- Lifts a thin steel sealing strip, 72 mm wide, over a moving carriage and lets it roll without rubbing.
- Datum: roller axis, midway between two support faces 76 mm apart.
- A still axle of 2.98 mm passes right through; a 3 x 7 x 3 ball bearing sits at each end.
- Strip pull up to 15 N, turned through about 19° at the roller, at 500 mm/s.
- Fixed covers lie 6 mm below the axis and the carriage's deck edge 7.5 mm beside it.
- Must not scratch the strip or shed metal; ISO class 5 clean room.
- 600 a year.

With 15 N turned through 19°, the strip presses with only about 5 N, so stiffness matters less than a clean, soft surface. Acetal rod runs dry against steel without scratching it.

The diameter is 9 mm: 1.5 mm clear of the covers below, and still enough for a bearing of 7 mm with 1 mm of wall round it. At 500 mm/s it turns at about 1,060 rpm, which is why it has ball bearings.

At 74.8 long it supports the whole strip and, when central, has 0.6 mm to each support face. A 5 mm hole runs through, drilled from both ends, well clear of the axle. Each end has a seat 3 deep and 6.93 in diameter, a press fit for the bearing, and the step down to 5 mm stops it. The ends are chamfered 0.3 mm.

The 0.6 mm leaves room for a shim. The bearings lie flush with the roller's ends and nothing else keeps it central: at 75.4 mm long and without shims, 0.3 mm of drift would bring a turning outer ring against the support face, where it would rub and shed metal. So a shim 0.3 mm thick, 3 mm in the bore and 4.2 mm outside, goes on the axle between each inner ring and its support face. That leaves 0.3 mm of play at each end. Only the still inner rings meet the shims, which hold the outer rings 0.3 mm off the faces.

CAD program (CadQuery, mm):

```python
"""Lifting roller."""

import cadquery as cq

LEAD_IN = 0.3
ROLLER_BEARING = (3, 7, 3)
LIFT_D = 9
LIFT_L = 74.8  # leaves 0.6 to each support face: 0.3 for a shim on the axle, against the inner ring only, and 0.3 of play
LIFT_BORE = 5
LIFT_SEAT_D = ROLLER_BEARING[1] - 0.07  # press fit of a 683 bearing in acetal, shut in between shoulder and shim


roller = (
    cq.Workplane("XY")
    .cylinder(LIFT_L, LIFT_D / 2)
    .faces(">Z").workplane().hole(LIFT_BORE)
    .faces(">Z").workplane().hole(LIFT_SEAT_D, ROLLER_BEARING[2])
    .faces("<Z").workplane().hole(LIFT_SEAT_D, ROLLER_BEARING[2])
    .faces("<Z or >Z").edges().chamfer(LEAD_IN)
)

result = roller
```
